- Three of these per gripper let the jaw side plates swing on fixed pivots.
- Datum: pivot axis at the pad round the pivot's foot, z = 0.
- Pivot: 5.8 mm diameter, 2.8 mm high. One of the three has a screw on its end with a 6.6 mm head, 0.8 mm high.
- Jaw plate: inner face at z = 3.0, 2.5 mm thick. It has a 7 mm hole on the axis, which clears the screw head, and eight evenly spaced 2.1 mm holes on a 12 mm circle, each with a recess 3.65 mm wide and 1.5 mm deep on the inner side. M2 × 5 screws come from outside.
- Room round the axis: 16.5 mm diameter.
- Load: up to 60 N sideways, from the jaw plate to the pivot. Swing 60°, slow, dry.
- 6,000 a year.

This is a plain bearing and a screw flange in 2.8 mm of height. The bore is 6.0 mm, 0.2 mm over the pivot, and bears over about 2 mm of length. At 60 N that is 60 / (5.8 × 2) = 5 MPa, acceptable for PA6-GF30 at slow part turns, though it will wear where the pivot is filled nylon too.

A 7.2 mm counterbore lets the screw head sit on the pivot's end with 0.2 mm of play over the horn's shoulder, so tightening the screw can't lock the jaw.

Four bosses, 3.5 mm wide and 1.5 mm high, enter the recesses of the jaw plate. They key the plate with 0.15 mm of play. The screws have only 0.1 mm in their holes, so if the clamped joint slips, the screws take the sideways load first: 15 N each if they share it evenly, or 15 / (2 × 1) = 7.5 MPa on the 1 mm of plate under their heads, which is harmless. The bosses also lengthen the thread: an M2 × 5 screw gets 4 mm, where a flat disc would give 2.5 mm. The horn is injection moulded, parted at its outer face.

The model, in OpenSCAD:

```openscad
// Free horn. Here z = 13 is the pad round the pivot's foot, the brief's z = 0.

$fn = 96;
eps = 0.01;

M2_PILOT = 1.6;
PIVOT_END = 15.8;
PIVOT_BORE = 6;
PIVOT_PLAY = 0.2;
HORN_CIRCLE = 12;
HUB = 13.2;
HORN_FACE = 16;
HORN_R = 8;
HORN_BOSS_D = 3.5;
HORN_BOSS_H = 1.5;

// Round boss or hole from z0 to z1.
module round_z(d, z0, z1) {
    translate([0, 0, z0])
        cylinder(d = d, h = z1 - z0);
}

module circle_of(d, count, start = 0) {
    for (k = [0 : count - 1])
        rotate([0, 0, start + 360 * k / count])
            translate([d / 2, 0, 0])
                children();
}

// A jaw's horn: four bosses reach into the jaw plate, key it, and give each screw 4 mm of thread.
module horn_disc() {
    difference() {
        union() {
            round_z(2 * HORN_R, HUB, HORN_FACE);
            circle_of(HORN_CIRCLE, 4, 45)
                round_z(HORN_BOSS_D, HORN_FACE - eps, HORN_FACE + HORN_BOSS_H);
        }
        circle_of(HORN_CIRCLE, 4, 45)  // M2 on a 12 mm circle
            round_z(M2_PILOT, HUB - eps, HORN_FACE + HORN_BOSS_H + eps);
        circle_of(HORN_CIRCLE - 1, 4)
            round_z(2.4, HUB - eps, HORN_FACE - 1.2);
    }
}

// Runs on a pivot boss, with a lead-in, and with end play under the head of the pivot screw.
module pivot_bore(head, top) {
    lead_r = PIVOT_BORE / 2 + 0.3;
    round_z(PIVOT_BORE, HUB - eps, top + eps);
    translate([0, 0, HUB - eps])
        cylinder(r1 = lead_r + eps, r2 = lead_r - 0.4, h = 0.4 + eps);
    round_z(head, PIVOT_END - PIVOT_PLAY, top + eps);
}

difference() {
    horn_disc();
    pivot_bore(7.2, HORN_FACE);
}
```
